Objects of 1 mm and more and dripping water must stay out of a robot's camera head where a plastic cover meets each open end of an aluminium frame. The frame's end face is an eight-sided ring, 162 × 148 mm outside with its corners cut by 12 mm and a 4 mm wall, widened to 6.5 mm radius round four screws: two at ±68 mm from the middle, 10 mm below the top edge, and two at ±65 mm, 9 mm above the bottom edge. Round each screw the cover has a hard stop, 8 mm across, which leaves a gap of 2 mm; the rim between the screws is thin plastic, the cover comes off for service, IP42 applies, and 200 seals are needed a year.

The cover's rim is thin and its screws are up to 136 mm apart, so a hard seal would bow it open. I choose soft closed-cell EPDM foam, which closes at low force and does not soak up water.

The sheet is 3 mm thick. The stops hold the gap at 2 mm, so it is squeezed by a third however hard the screws are tightened. That also leaves travel for a slightly wavy rim.

The shape covers the whole end face, including the wider corners, because a strip only 4 mm wide needs all its width. An 8 mm hole at each screw fits round the stop, which holds the gasket in place while the cover goes on. Laser cutting makes this outline from sheet with no die to buy for 200 a year.

CAD program (OpenSCAD, mm):

```openscad
// Head gasket, flat on XY with its top toward +Y; the origin is on its middle line, 50 mm above its bottom edge.

$fn = 96;

HEAD_X = 81;
HEAD_TOP = 98;
HEAD_BOTTOM = -50;
HEAD_CUT = 12;
HEAD_WALL = 4;
HEAD_STOP_D = 8;
HEAD_SCREWS = [for (p = [[68, 88], [65, -41]], s = [-1, 1]) [s * p[0], p[1]]];
GASKET_T = 3;

module octagon(width, low, high, cut) {
    x = width / 2;
    polygon([
        [x - cut, low], [x, low + cut], [x, high - cut], [x - cut, high],
        [cut - x, high], [-x, high - cut], [-x, low + cut], [cut - x, low]
    ]);
}

module head_outline(inset = 0) {
    r = max(4 - inset, 1);
    offset(r = r)
        offset(delta = -inset - r)
            octagon(2 * HEAD_X, HEAD_BOTTOM, HEAD_TOP, HEAD_CUT);
}

module at_screws() {
    for (p = HEAD_SCREWS)
        translate(p)
            children();
}

// The extruded section, with a screw port in each corner.
module housing_section() {
    difference() {
        head_outline();
        difference() {
            head_outline(HEAD_WALL);
            at_screws() circle(r = 6.5);
        }
    }
}

linear_extrude(height = GASKET_T)
    difference() {
        housing_section();
        at_screws() circle(d = HEAD_STOP_D);
    }
```
